At the lower end of a dispenser's moving slide plate, a 9.96 mm rod has to be held crosswise; it carries the syringe, and the user slides and turns it before locking. Starting from the middle of the plate's lower edge, on its front face, the rod's axis runs left to right 16 mm ahead and 7 mm up. The plate is 23 mm wide, with M3 threads 7.5 mm either side of the middle, 19.5 mm up, and screws that must stay free from 26.5 mm up. A landing needle gives 81 N upward, 23 mm ahead of the rod's axis and 42 to 81 mm to the right. Quantity: 200 a year.

The needle tries to turn the rod with 81 × 0.023 = 1.9 N m. One M5 screw bearing on the rod at 3 kN holds 2 × 0.15 × 3,000 × 0.005 = 4.5 N m, so a slit and second screw aren't needed.

The part is milled from 6061 and black anodised. Its base is 30 mm wide, with a groove 23.1 mm wide and 1 deep that keys over the slide plate. The groove keeps it square, and two M3 screws hold it.

The rod's block stands forward from the base, with a reamed 10 mm bore 22.5 mm long. It ends 2.25 mm below the heads of the M3 screws. The lock screw enters from the front through 5 mm of thread. The walls above and below the bore are only 2.5 and 2 mm, the price of a rod so close to the plate's lower edge.

CAD program (OpenSCAD, mm):

```openscad
// Rod clamp. x runs right, y to the rear, z up; the middle of the slide plate's lower edge, on its front face, is at (0, -17, -71).

$fn = 96;

CLEAR_3 = 3.4;
LEAD_IN = 0.5;
KEY_DEPTH = 1;
KEY_PLAY = 0.1;
CARRIAGE_H = 10;
SLIDE_W = 23;
SLIDE_T = 7;
SLIDE_END = -71;
SLIDE_FRONT = -CARRIAGE_H - SLIDE_T;
ROD_BASE_W = 30;
ROD_BASE_TOP = -47;
ROD_BASE_Y = -23;
ROD_BLOCK_X = 7.5;
ROD_BLOCK_TOP = -56.5;
ROD_BLOCK_Y = -43;
ROD_BASE_SCREWS = [for (x = [-7.5, 7.5]) [x, -51.5]];
ROD_SCREW_X = -3;
CROSS_AT = [-33, -64];  // y, z
CROSS_D = 10;
RIGHT = [0, 90, 0];
FORE = [90, 0, 0];
eps = 0.01;

// Puts children at a point, with their z pointing that way.
module facing(way, point) {
    translate(point) rotate(way) children();
}

module block(xs, ys, zs) {
    translate([xs[0], ys[0], zs[0]])
        cube([xs[1] - xs[0], ys[1] - ys[0], zs[1] - zs[0]]);
}

function both(size) = [-size / 2, size / 2];

module drill(d, depth) {
    translate([0, 0, -depth]) cylinder(d = d, h = depth + eps);
}

module lead_in(d, size = LEAD_IN) {
    translate([0, 0, -size - eps])
        cylinder(r1 = d / 2 - eps, r2 = d / 2 + size + eps, h = size + 2 * eps);
}

module clamp() {
    difference() {
        union() {
            block(both(ROD_BASE_W), [ROD_BASE_Y, SLIDE_FRONT + KEY_DEPTH], [SLIDE_END, ROD_BASE_TOP]);
            block([-ROD_BASE_W / 2, ROD_BLOCK_X], [ROD_BLOCK_Y, ROD_BASE_Y], [SLIDE_END, ROD_BLOCK_TOP]);
        }
        // keys on the slide plate
        block(both(SLIDE_W + KEY_PLAY), [SLIDE_FRONT, 0], [SLIDE_END - eps, ROD_BASE_TOP + eps]);
        facing(RIGHT, [ROD_BLOCK_X, CROSS_AT[0], CROSS_AT[1]]) {
            drill(CROSS_D, ROD_BASE_W);
            lead_in(CROSS_D);
        }
        facing(FORE, [ROD_SCREW_X, ROD_BLOCK_Y, CROSS_AT[1]])
            drill(5, CROSS_AT[0] - ROD_BLOCK_Y);
        for (p = ROD_BASE_SCREWS)
            facing(FORE, [p[0], ROD_BASE_Y, p[1]])
                drill(CLEAR_3, SLIDE_T);
    }
}

clamp();
```
